This conductor joins one end of a pulse coil to its cable terminal. Datum: the coil's centre, x to the right, y to the rear, z up.

The coil's copper tail offers a flat vertical face at y = -56, from x = -30 to 0 and z = 2.5 to 31.5. Its way out of the casing is a window at z = ±5, x = ±33, at a radius of 71 to 78 mm. The terminal block's top is at z = -30.5, with an M10 bolt at x = -28, y = -237, which can shift 2 mm sideways with its nut, and an M5 screw at y = -215. The block's rear edge is at y = -189; from there to y = -207 its top is 2 mm lower, to take the bar's insulation, which ends at y = -205. The coil may land 2 mm off its place either way.

An earthed water tube crosses at y = -96, with its top below z = -28. A panel at y = -195 to -201 has an opening up to z = -22.5. Forward of the coil, the opposite pole mirrors this one across x = 0; keep 25 mm between bare faces.

Current: 5.8 kA peak, 140 A rms. Leave room for 1 mm of insulation all round. Yearly quantity: 40.

I cut this from 4 mm ETP copper, bend it three times and tin it for the bolted joint. At 16 mm wide the bar carries 140/64 = 2.2 A/mm² rms.

A vertical tab lies flat on the coil's tail, giving a long lap for brazing. The bar then turns forward at z = 0, through the middle of the casing window. It passes over the water tube, drops at y = -125, well in front of it, and turns forward again at the block's height. Its top there is at z = -26.5, so it clears the panel's opening with insulation on. All bends have a 4 mm inside radius, one thickness.

Before it reaches the block the bar widens to a 24 mm pad and shifts 6 mm outward to the bolt. The bare pads of the two poles are then 32 mm apart.

The bolt goes through a slot 11 mm wide and 15 mm long, which absorbs the coil's error lengthwise; sideways, the bolt shifts with its nut. The M5 screw has a 9 mm hole, with 2 mm of play all round. Beside the slot 13 x 4 mm of copper remains, at 2.7 A/mm².

CAD program (OpenSCAD, mm):

```openscad
// Left busbar.

$fn = 96;
eps = 0.01;

BORE_Y = 57;
SPIRAL_L = 30;
WINDING_D = 112;
SEPARATOR_T = 4;
THERMAL_PAD_T = 0.5;
CHEEK_T = 15;
COIL_L = 2 * SPIRAL_L + SEPARATOR_T;
PLATE_T = 3;
PLATE_Z = COIL_L / 2 + THERMAL_PAD_T;  // these three count from the coil's middle
CHEEK_Z = PLATE_Z + PLATE_T;
COIL_H = CHEEK_Z + CHEEK_T;
BAR_T = 4;
BAR_R = 4;
BAR_W = 16;
BAR_X = 22;
TAB_H = 30;
DROP_Y = -125;
FLARE_Y = -150;
FLARE_L = 30;
PAD_W = 24;
PAD_END = 14;
TERMINAL_X = 28;
TERMINAL_Y = -180;
BAR_SCREW_Y = -158;
FLOAT = 2;  // a potted bar may land 2 off its place, either way
BLOCK_T = 20;
CLEAR_M10 = 11;

function arc(centre, r, from, to, steps = $fn / 4) =
    [for (i = [0:steps])
        let (a = from + (to - from) * i / steps)
        centre + r * [cos(a), sin(a)]];

// One face of the bar as (y, z), at a distance s from its middle:
// tab on the strip, out through the casing, over the lower tube, down to the terminal block.
function busbar_line(s) =
    let (tab = -(WINDING_D + BAR_T) / 2,
         low = BLOCK_T + BAR_T / 2 - COIL_H,
         r = BAR_R + BAR_T / 2)
    concat(
        [[tab + s, TAB_H]],
        arc([tab - r, r], r + s, 0, -90),
        arc([DROP_Y + r, -r], r - s, 90, 180),
        arc([DROP_Y - r, low + r], r + s, 0, -90),
        [[FLARE_Y, low - s]]
    );

module busbar_strip() {
    back = busbar_line(-BAR_T / 2);
    translate([-BAR_X, 0, 0])
        rotate([90, 0, 90])
            linear_extrude(BAR_W, center = true)
                polygon(concat(
                    busbar_line(BAR_T / 2),
                    [for (i = [len(back) - 1:-1:0]) back[i]]
                ));
}

// The bolt has its float along the bar in this slot, and across it in the nut's pocket.
module busbar_pad() {
    bar = -BAR_X;
    pad = -TERMINAL_X;
    neck = BAR_W / 2;
    half = PAD_W / 2;
    end = TERMINAL_Y - BORE_Y - PAD_END;
    difference() {
        polygon(concat(
            [[bar + neck, FLARE_Y],
             [bar + neck, FLARE_Y + eps],
             [bar - neck, FLARE_Y + eps],
             [bar - neck, FLARE_Y],
             [pad - half, FLARE_Y - FLARE_L]],
            arc([pad - half + BAR_R, end + BAR_R], BAR_R, 180, 270),
            arc([pad + half - BAR_R, end + BAR_R], BAR_R, 270, 360),
            [[pad + half, FLARE_Y - FLARE_L]]
        ));
        hull()
            for (y = [-FLOAT, FLOAT])
                translate([pad, TERMINAL_Y - BORE_Y + y])
                    circle(d = CLEAR_M10);
        translate([pad, BAR_SCREW_Y - BORE_Y])
            circle(d = 5 + 2 * FLOAT);
    }
}

union() {
    busbar_strip();
    translate([0, 0, BLOCK_T - COIL_H])
        linear_extrude(BAR_T)
            busbar_pad();
}
```
